- Two of these form the sides, roof and floor of a wall cabinet 400 mm wide, 600 high and 200 deep with its door; 6,000 a year.
- Depths run from the door's front. The door is a tray 396 x 596 x 18. Its foam ring, 6 thick from depth 1.2 and centred 15 in from the outside, must be squeezed by 30%.
- Lock tongues grip from behind at depth 21.2, their tips 10 from the outside. On the opposite side, two hinge leaves carry the 2.5 kg door.
- The back panel, 394 x 594, has its rear face at 198.8.
- Roof and floor each pass cables through 340 x 134, centred at depth 110. The cover's M4 rivet nuts sit 50 and 150 from the cabinet's middle, 79 either side of that centre, and at 181 on it.
- IP3X; 20 kg complete, lifted by one fitter.

This piece has to seal against the door, hold hinges and locks, and stay light. I laser cut and fold it from 1.2 mm DC01 and powder coat it after welding. In 2 mm it would gain 0.18 m² x 0.8 mm x 7,850 kg/m³ = 1.1 kg.

The front edge turns in by 18 mm, forward to depth 5.4, and out again. This lip presses the foam from 6 to 4.2 and stiffens the thin wall. It also leaves a gutter: the hinge leaves are welded to its upright, and the lock tongues grip behind its floor. A 14 mm flange at the rear gives the back panel a face for spot welds.

The joint lies at the middle of roof and floor, because there the cable opening leaves only the rims and 46 mm of roof or floor to weld. At the corners the rims meet in mitres. Top and bottom are alike, so the same piece, given half a turn, makes the other side.

The model, in build123d:

```python
"""Body half. One side with half the roof and half the floor.

Seen from the front, X to the right and Y up from the cabinet's middle. Z runs forward from the cabinet's rear: Z = 200 - depth."""

from build123d import *

WIDTH, HEIGHT, DEPTH = 400, 600, 200
SHEET, SHEET_R = 1.2, 1.2  # thickness, inside bend radius
FOLD = SHEET + SHEET_R
SEAM_GAP = 0.2
BODY_FRONT = 20  # behind the door's face
GUTTER, LIP_FRONT, LIP_EDGE = 18, 5.4, 11  # lip: in from the wall, behind the door's face, its free edge
REAR_FLANGE = 14
GLAND_Y = (BODY_FRONT + DEPTH) / 2
GLAND_OPENING, GLAND_OPENING_R = (340, 134), 6
GLAND_SCREWS = [(x, s * 79) for x in (-150, -50, 50, 150) for s in (-1, 1)] + [(-181, 0), (181, 0)]
RIVET_NUT_HOLE = 6


def rects(w, h, centres=((0, 0),), r=0):
    with BuildSketch() as sketch:
        with Locations(*centres):
            RectangleRounded(w, h, r) if r else Rectangle(w, h)
    return sketch.sketch


def discs(d, centres=((0, 0),)):
    with BuildSketch() as sketch:
        with Locations(*centres):
            Circle(d / 2)
    return sketch.sketch


def outline(corners):
    """A polygon; a corner (x, y, r) is rounded."""
    points = [c[:2] for c in corners]
    if sum(a[0] * b[1] - a[1] * b[0] for a, b in zip(points, points[1:] + points[:1])) < 0:
        points.reverse()
    with BuildSketch() as sketch:
        Polygon(*points, align=None)
        for x, y, r in (c for c in corners if len(c) == 3):
            fillet(sketch.vertices().sort_by_distance((x, y, 0))[0], r)
    return sketch.sketch


def folded(path, t, r):
    """The section of a strip along its middle line, bent square at each corner with the inside radius r."""
    ways = [(Vector(*b) - Vector(*a)).normalized() for a, b in zip(path, path[1:])]
    sides = {1: [], -1: []}
    for k, (x, y) in enumerate(path):
        before, after = ways[max(k - 1, 0)], ways[min(k, len(ways) - 1)]
        turn = before.cross(after).Z
        mean = before + after if turn else before
        for side, edge in sides.items():
            corner = (x - side * mean.Y * t / 2, y + side * mean.X * t / 2)
            edge.append((*corner, r if turn * side > 0 else r + t) if turn else corner)
    return outline(sides[-1] + sides[1][::-1])


def pad(sketch, start, end, draft=0, plane=Plane.XY, mode=Mode.ADD, r=0):
    """Extrudes a sketch from one height over the plane to another; with draft it narrows on the way, and r rounds its end."""
    prism = extrude(sketch, amount=abs(end - start), dir=(0, 0, 1), taper=draft, mode=Mode.PRIVATE)
    if r:
        prism = Part([solid.fillet(r, solid.edges().group_by(Axis.Z, tol_digits=3)[-1]) for solid in prism.solids()])
    if end < start:
        prism = prism.mirror(Plane.XY)
    add(prism.moved(plane.offset(start).location), mode=mode)


def pocket(sketch, start, end, draft=0, plane=Plane.XY, r=0):
    pad(sketch, start, end, draft, plane, Mode.SUBTRACT, r)


def body_rim(half_length, reach):
    """Gutter lip and rear flange of the wall at Y = reach, mitred at both ends"""
    front, wall, lip = DEPTH - BODY_FRONT, reach - SHEET / 2, reach - GUTTER - SHEET / 2
    outer, inner = half_length - FOLD - SEAM_GAP / 2, half_length - GUTTER - SHEET - SEAM_GAP / 2
    knee = GUTTER - SHEET_R
    mitre = [(outer, reach + 1), (outer, reach - FOLD), (inner + FOLD, reach - knee), (inner, reach - knee), (inner, reach - 2 * GUTTER)]
    face, edge = front - SHEET / 2, DEPTH - LIP_FRONT - SHEET / 2
    with BuildPart() as rim:
        pad(folded([(wall, front - 2 * FOLD), (wall, face), (lip, face), (lip, edge), (reach - LIP_EDGE, edge)], SHEET, SHEET_R), -outer, outer, plane=Plane.YZ)
        pad(folded([(wall, 2 * FOLD), (wall, SHEET / 2), (reach - REAR_FLANGE, SHEET / 2)], SHEET, SHEET_R), -outer, outer, plane=Plane.YZ)
        pad(outline(mitre + [(-x, y) for x, y in mitre[::-1]]), -1, DEPTH, mode=Mode.INTERSECT)
    return rim.part


x, y = (WIDTH - SHEET) / 2, (HEIGHT - SHEET) / 2
roof_rim = body_rim(WIDTH / 2, HEIGHT / 2)
with BuildPart() as half:
    pad(folded([(0, y), (x, y), (x, -y), (0, -y)], SHEET, SHEET_R), FOLD, DEPTH - BODY_FRONT - FOLD)
    add(body_rim(HEIGHT / 2, WIDTH / 2), rotation=(0, 0, -90))
    add(roof_rim)
    add(roof_rim, rotation=(0, 0, 180))
    split(bisect_by=Plane.YZ)
    pocket(rects(*GLAND_OPENING, [(0, DEPTH - GLAND_Y)], GLAND_OPENING_R), -HEIGHT, HEIGHT, plane=Plane.XZ)
    pocket(discs(RIVET_NUT_HOLE, [(u, DEPTH - GLAND_Y + v) for u, v in GLAND_SCREWS if u > 0]), -HEIGHT, HEIGHT, plane=Plane.XZ)

result = half.part
```
